A tool changer's hook needs a small driver that keeps the HSK-A63 holder from turning while the arm swings. Measure from the seat's floor, which is 35 mm from the tool's centre.
- The seat in the steel hook is 15.5 mm wide, open at both ends, with an M3 thread 7 mm deep in the middle. The hook thins toward the holder: along the tool's axis the seat's floor is 10.6 mm long in the middle and 11.6 mm at the walls, and the walls narrow to 3.7 mm at their top, 7 mm up.
- The holder's flange is 63 mm across and has a slot 16 mm wide.
- There is room for 8 mm of height above the floor.
- The holder arrives on an arc of 230 mm radius, so its slot comes in slightly askew.
- Side load is 205 N, reversing at every change, in coolant.
- It must fit whichever way round it is put in.
- 600 a year.

The slot in the holder is hard and hits this piece at every change, so it is 16MnCr5, milled, case hardened and ground to width. At 15.46 mm it fits the seat closely and leaves 0.27 mm a side in the holder's slot. The seat's walls carry the side load; the M3 screw only holds the key down, with its head sunk in a 3.4 mm counterbore.

The key is 13 mm long and 7.5 mm high, so its top reaches 4 mm inside the flange's rim. It overhangs the middle of the seat's floor by 1.2 mm at each end; the screw's head still presses over solid floor. Both flanks taper by 20° over the top 3 mm to lead in a slot that arrives askew, and because both do, the key fits either way round. The price is that the parallel part ends about at the rim, so contact there is narrow. The lower edges are chamfered by 0.5 mm to clear the seat's corners.

The model, in build123d:

```python
"""Key."""

from math import radians, tan
from build123d import *

RUN_FIT = 0.04
LEAD_IN = 0.5
ROOT_R = 0.5  # inside corners of hardened pieces
CLEAR = {3: 3.4, 5: 5.5, 6: 6.6, 8: 9}
KEY_SEAT_W = 15.5
KEY_W, KEY_L, KEY_H = KEY_SEAT_W - RUN_FIT, 13, 7.5
KEY_TAPER, KEY_TAPER_H = 20, 3  # the slot arrives 7.5 degrees askew; both flanks are tapered, so the key fits either way round
KEY_M = 3
KEY_CBORE_D = 6.5
KEY_CBORE_DEPTH = 3.4

half, knee = KEY_W / 2, KEY_H - KEY_TAPER_H
top = half - KEY_TAPER_H * tan(radians(KEY_TAPER))
with BuildPart() as key:
    with BuildSketch(Plane.XZ):
        Polygon((half, 0), (half, knee), (top, KEY_H), (-top, KEY_H), (-half, knee), (-half, 0), align=None)
    extrude(amount=KEY_L / 2, both=True)
    chamfer(key.edges().group_by(Axis.Z)[0].filter_by(Axis.Y), LEAD_IN)
    with Locations((0, 0, KEY_H)):
        CounterBoreHole(CLEAR[KEY_M] / 2, KEY_CBORE_D / 2, KEY_CBORE_DEPTH)
    fillet(key.faces().filter_by(Plane.XY).sort_by(Axis.Z)[1].outer_wire().edges(), ROOT_R)

result = key.part
```
